We need the fixed stop for a sliding labware tray, 600 a year, two to a machine. The tray runs fore and aft above a 10 mm base plate and must travel exactly 115 mm.

Two stop screws under the tray face each other, 206 mm apart, and your part stands on the base between them. Each screw is M4 and lies on the part's centreline. On either side of it, 6.5 mm off, sits a 5 mm magnet whose face is 0.5 mm behind the screw's end. The magnets' centres are 5.25 mm above the base. They must hold the tray at both ends of its travel, with about 6 N a pair.

The tray's underside passes 9 mm above the base. The base can be drilled and screwed from below. Allow for a 100 N shove against either end. The deck is wiped with 70% ethanol.

One bar can serve both ends of the travel: 206 − 115 = 91 mm long, with a stop face at each end.

The magnets pull directly on those faces, so the steel must be magnetic. It must also stand ethanol and repeated knocks without a coating to chip. Stainless 430 does both; 304 would hardly attract the magnets.

The section follows from the magnets. They span 18 mm across, and a 20 mm bar with 1 mm corner radii has just that much flat. Their tops lie 7.75 mm above the base, so 8 mm plate covers them and still passes 1 mm under the tray.

The outline is laser-cut. Two M4 threads, 60 mm apart, go right through and take screws from below the base, so nothing stands up under the tray. With an assumed 1 kN of clamping each and friction of 0.15, they hold 300 N against the 100 N shove.

CAD program (build123d, mm):

```python
"""Stop bar. Magnetic steel; its ends stop the tray both ways."""

from build123d import *

TRAY_L = 235
NEST_PITCH = 115
DOG = (28, 14, 7.5)
MAGNET_GAP = 0.5
STOP_BAR = (20, TRAY_L - NEST_PITCH - 2 * (DOG[1] + MAGNET_GAP), 8)
STOP_BAR_HOLES = [(0, -30), (0, 30)]
DOWN = [0, 0, -1]
HANGING = (Align.CENTER, Align.CENTER, Align.MAX)


def on(way, level, points):
    """Places on the face that looks along `way`; the points give the other two coordinates."""
    k = [abs(c) for c in way].index(1)
    return [Plane((*p[:k], level, *p[k:]), z_dir=way).location for p in points]


def drill(places, *steps):
    with Locations(*places):
        for d, depth in steps:
            Cylinder(d / 2, depth, align=HANGING, mode=Mode.SUBTRACT)


with BuildPart() as part:
    with BuildSketch():
        RectangleRounded(*STOP_BAR[:2], 1)
    extrude(amount=STOP_BAR[2])
    drill(on(DOWN, 0, STOP_BAR_HOLES), (4, STOP_BAR[2]))

result = part.part
```
